Loose wire in a motor's air gap would be cut by the rotor, so every stator slot needs a closure. The slot is already lined with film that stands at least 4 mm out of both ends of the 160 mm stack. Between the linings it is 4.9 mm wide at 32.3 mm radius and 6.3 mm wide at 36.3 mm. Its mouth, 2.6 mm wide, opens inwards under tooth tips that start at 32.3 mm; the rotor turns at 30.3 mm radius. The closure goes in from the end after winding, must also insulate the wires from the tooth tips at 400 V, and meets about 130 °C. There are 18 slots a motor: 36,000 pieces a year.

A flat strip would close the mouth but leave a path to the steel where it meets the lining. I make a channel instead: its legs run about 4 mm up the slot inside the lining and lap it by 3 mm beyond the rounded corners.

It is polyester film 0.5 mm thick, heat-formed and cut to 168 mm, so it covers the first 4 mm of the lining that stands out at each end; in 12 of the 18 slots the lining runs on further, to 9.8 or 15.6 mm. The web is 2.3 mm wider than the slot's mouth and can't drop through; it stays 2 mm from the rotor. The legs splay with the slot's walls, and 1 mm corner radii help it slide in past the wires.

At 130 °C polyester is near its long-term limit, so its ageing is to be tested.

CAD program (FreeCAD, mm):

```python
"""Slot wedge."""

import FreeCAD as App
import Part
from FreeCAD import Vector
from math import cos, radians, tan

STACK_L = 160
SLOTS = 18
TOOTH_W = 5.6
SLOT_TOP = 32.3
LINER_T, CUFF_GAP, SLOT_PLAY = 0.35, 0.5, 0.03
WEDGE_T, WEDGE_LEG, WEDGE_R = 0.5, 4, 1  # a channel whose legs lap the liner's by 3
COIL_TOP = SLOT_TOP + WEDGE_LEG + 0.2
SEPARATOR_T = 0.25
TIER_T = 5.5
TIER_GAP = SEPARATOR_T + 2 * SLOT_PLAY
TIER_START = 4.5
PHASES = {"U": (0, 190), "V": (1, 110), "W": (2, 150)}  # tier of the end turns, angle of the first coil


def slope(degrees):
    return tan(radians(degrees))


def slot_half_width(x, inset=0):
    return x * slope(180 / SLOTS) - (TOOTH_W / 2 + inset) / cos(radians(180 / SLOTS))


def tier_z(tier):
    """How far the near side of a tier of end turns stands from the stack."""
    return TIER_START + tier * (TIER_T + TIER_GAP)


def cuff(phase):
    """How far a liner stands out of the stack: it sleeves its coil past the end turns of the other phases."""
    return tier_z(PHASES[phase][0]) - CUFF_GAP


LINED = 2 * SLOT_PLAY + LINER_T  # what the liner takes from each wall of the slot


def wedge_prism(inset, end, length):
    top = SLOT_TOP + SLOT_PLAY + inset
    near, far = slot_half_width(top, LINED + inset), slot_half_width(end, LINED + inset)
    points = [Vector(top, -near), Vector(end, -far), Vector(end, far), Vector(top, near)]
    prism = Part.Face(Part.makePolygon(points + points[:1])).extrude(Vector(0, 0, length))
    corners = [
        e for e in prism.Edges
        if abs(e.CenterOfMass.x - top) < 0.01 and abs(e.Length - length) < 0.01
    ]
    return prism.makeFillet(WEDGE_R - inset, corners)


WEDGE_L = STACK_L + 2 * cuff("U")

outside = wedge_prism(0, SLOT_TOP + WEDGE_LEG, WEDGE_L)
inside = wedge_prism(WEDGE_T, COIL_TOP, WEDGE_L)

result = outside.cut(inside)
Part.show(result)
```
